At the front of a walking robot's pelvis, two sensors look out at the floor and at people, and this cover protects them from trolleys and knees; 400 a year, indoors. Heights are from the floor and depths ahead of the body's middle: it is screwed to a plate whose face is 74 mm ahead, with M3 threads 34 mm to each side at 947 mm and 41 mm to each side at 914 mm. A depth camera, 60 × 17 mm, sits at 908 mm with its front 102 mm ahead and lenses spread over 49 mm, and a laser scanner, 64 × 23 mm, at 878 mm with its front 101 mm ahead, while the hips swing behind a line 81 mm ahead below 930 mm and 75 mm ahead above 945 mm, and a belt cover adjoins above.

The sensors fix the depth. Over them the outer face lies 105.5 mm ahead and the wall is 2.5 mm, so the camera has 1 mm of air and the scanner 2 mm. It is moulded in PC-ABS and painted black, and everything draws off to the front.

Each sensor has its own window, 50 mm wide, whose sides open outward by 3 degrees. A knock should not land there. Two upright ribs beside the windows stand 8.5 mm proud of the face, and a tray below them 13.5 mm, so a trolley's edge meets those first.

The rear edge follows the hips: it stops 81 mm ahead at the bottom and steps back to 75 mm at the top, where the panel widens to meet the belt. Four bosses reach on to the plate behind that edge, and their M3 screws go in from the front. The outer edges are rounded to 2 mm, except on the ribs. Each rib is only 3.3 mm wide at its front, just where a knee strikes. Square edges would dig in there, and 2 mm doesn't fit on that width, so they are rounded to 1 mm.

CAD program (build123d, mm):

```python
"""Pelvis cover."""

import math
from types import SimpleNamespace
from build123d import *

CUT = Mode.SUBTRACT
X, Y, Z = Vector(1, 0, 0), Vector(0, 1, 0), Vector(0, 0, 1)
WALL = 2.5
DRAFT = 1.5
PELVIS = ((((70, 984, 4), (70, 972, 4), (52, 966, 12), (52, 927, 4)), -110, 9),  # panel, flaring into the belt
          (((47.5, 940, 4), (47.5, 900, 4)), -104, 0),  # camera box
          (((36.5, 945, 4), (36.5, 858, 4)), -105.5, 0),  # sensor column
          (((46, 897, 5), (55, 872, 20), (55, 856, 4)), -103, 10),  # cheeks
          (((58, 865, 4), (58, 852, 6)), -119, 12))  # tray
PELVIS_RIB, PELVIS_WINDOWS = (29, 33, 863, 920, 1.5), ((-25, 25, 902, 916, 2), (-25, 25, 871, 888, 2))
SPINE_FRONT = -70
SENSOR_T = 4
PELVIS_SCREWS = [(-34, 947), (34, 947), (-41, 914), (41, 914)]


def both_sides(half):
    """An outline from its right half, given from top to bottom."""
    return [*half, *((-p[0], *p[1:]) for p in half[::-1])]


def outline(points, grow=0):
    """A face through corners (u, v) or rounded corners (u, v, radius), with all sides moved out by grow."""
    ring = [Vector(*p[:2]) for p in points]
    sense = math.copysign(1, sum(a.cross(b).Z for a, b in zip(ring, ring[1:] + ring[:1])))
    ends = []
    for k, at in enumerate(ring):
        a, b = (ring[k - 1] - at).normalized(), (ring[(k + 1) % len(ring)] - at).normalized()
        half, convex = math.acos(a.dot(b)) / 2, math.copysign(1, b.cross(a).Z) * sense
        inward = (a + b).normalized()
        at -= inward * (convex * grow / math.sin(half))
        r = points[k][2] + convex * grow if len(points[k]) > 2 else 0
        ends.append((at + a * (r / math.tan(half)), at + inward * (r / math.sin(half) - r), at + b * (r / math.tan(half))) if r > 0 else (at,))
    edges = []
    for this, following in zip(ends, ends[1:] + ends[:1]):
        if len(this) == 3:
            edges.append(Edge.make_three_point_arc(*this))
        if (following[0] - this[-1]).length > 1e-6:
            edges.append(Edge.make_line(this[-1], following[0]))
    return Face(Wire(edges))


def corners(u0, u1, v0, v1, r=0):
    return [(u, v, r) if r else (u, v) for u, v in ((u0, v0), (u1, v0), (u1, v1), (u0, v1))]


def oblong(*sizes):
    return outline(corners(*sizes))


def across(axis, at):
    """The sketch plane square to an axis: (y, z) across x, (x, z) across y, (x, y) across z."""
    return {"x": Plane.YZ.offset(at), "y": Plane.XZ.offset(-at), "z": Plane.XY.offset(at)}[axis]


def slab(sketch, axis, start, end):
    return Solid.extrude(across(axis, start) * sketch, {"x": X, "y": Y, "z": Z}[axis] * (end - start))


def turned(profile, axis="z", centre=(0, 0)):
    """The solid of a profile (radius, place along the axis), revolved about that axis."""
    along = {"x": X, "y": Y, "z": Z}[axis]
    plane = Plane(across(axis, 0).from_local_coords(centre), z_dir=along, x_dir=across(axis, 0).x_dir)
    return plane * Solid.revolve(Plane.XZ * outline(profile), 360, Axis.Z)


def twins(*solids):
    """These solids of the left side, and their mirror images."""
    return [*solids, *(solid.mirror(Plane.YZ) for solid in solids)]


def tapered(shape, axis, start, end, angle=DRAFT, grow=0, at=None):
    """A prism that widens by angle toward its end, and has its size at the start or at at. shape: the corners of an outline, or a function that gives a face moved out by so much."""
    face = shape if callable(shape) else lambda by: outline(shape, by)
    spread = lambda level: (level - (start if at is None else at)) * math.copysign(1, end - start) * math.tan(math.radians(angle))
    return Solid.make_loft([across(axis, level) * face(grow + spread(level)).outer_wire() for level in (start, end)], ruled=True)


def post(at, seat, side, d=8, pilot=0, depth=0, cored=0, axis="y"):
    """A drafted boss, from its seat out into the shell on that side, with a pilot hole for a tapping screw. A tall one is cored wider down to the pilot."""
    mouth = [(d / 2 - 2, cored), (d / 2 - 1.7, 0)] if cored else []
    hole = [(0, cored + depth), (pilot / 2 - 0.12, cored + depth), (pilot / 2, cored), *mouth] if pilot else [(0, 0)]
    return turned([(r, seat + side * y) for r, y in (*hole, (d / 2, 0), (d / 2 + 0.8, 80), (0, 80))], axis, at)


def well(at, axis, seat, side, floor=2):
    """The recess and hole for an M3 screw that goes in from outside, through a boss that stands on seat."""
    return turned([(0, seat - side), (1.7, seat - side), (1.7, seat + side * floor), (3.25, seat + side * floor), (4.3, seat + side * 80), (0, seat + side * 80)], axis, at)


def behind(axis, level, side):
    """All that lies behind a plane, seen from that side."""
    return slab(oblong(-300, 300, -700, 1800), axis, level, level - side * 600)


def moulding(outer, room, axis, side, parting, windows=(), reliefs=(), bosses=(), slides=()):
    """A shell whose cavity leaves along the axis toward that side. parting: its level, or the solid behind it. The cavity forms the windows, the core the room with its
    bosses and the reliefs; slides are pairs of a solid and the way that it leaves."""
    base = behind(axis, parting, side) if isinstance(parting, (int, float)) else parting
    for boss in bosses:
        room, base = room - boss, base - boss
    return SimpleNamespace(outer=outer, room=room, base=base, axis=axis, side=side, windows=windows, reliefs=reliefs, slides=slides)


def pelvis_tier(half, face, fall, wall):
    tier, wide = tapered(both_sides(half), "y", wall - 55, face + wall - 5, -1, -wall, face), max(p[0] for p in half) + 3
    brow = [(wide, face + fall + 2), (wide - 22, face, 30)] if fall else [(wide, face)]
    tier &= slab(outline(both_sides([(wide, -40), *brow]), -wall), "z", 840, 990)
    return tier.fillet(1.2 if wall else 2, tier.edges().filter_by(lambda e: e.bounding_box().max.Y < -70))


def pelvis_cover_form():
    seat = SPINE_FRONT - SENSOR_T
    outer, room = (Part() + [pelvis_tier(*tier, wall) for tier in PELVIS] for wall in (0, WALL))
    rib = tapered(corners(*PELVIS_RIB), "y", -104.5, -114, -2)
    rib = rib.fillet(1, rib.edges().group_by(Axis.Y)[0])  # its front edges, which a knee meets first
    parting = slab(outline([(-81, 800), (-81, 930), (-75, 945), (-75, 1030), (0, 1030), (0, 800)]), "x", -150, 150)  # cut back where the hips swing
    windows = [*(tapered(corners(*w), "y", -98, -110, 3, at=-104) for w in PELVIS_WINDOWS), *(well(p, "y", seat, -1) for p in PELVIS_SCREWS)]
    return moulding(outer + twins(rib), room, "y", -1, parting, windows, bosses=twins(*(post(p, seat, -1, 10.6) for p in PELVIS_SCREWS[1::2])))


form = pelvis_cover_form()

with BuildPart() as shell:
    add(form.outer)
    for cut in (form.base, form.room, *form.windows, *form.reliefs, *(slide for slide, _ in form.slides)):
        add(cut, mode=CUT)

result = shell.part
```
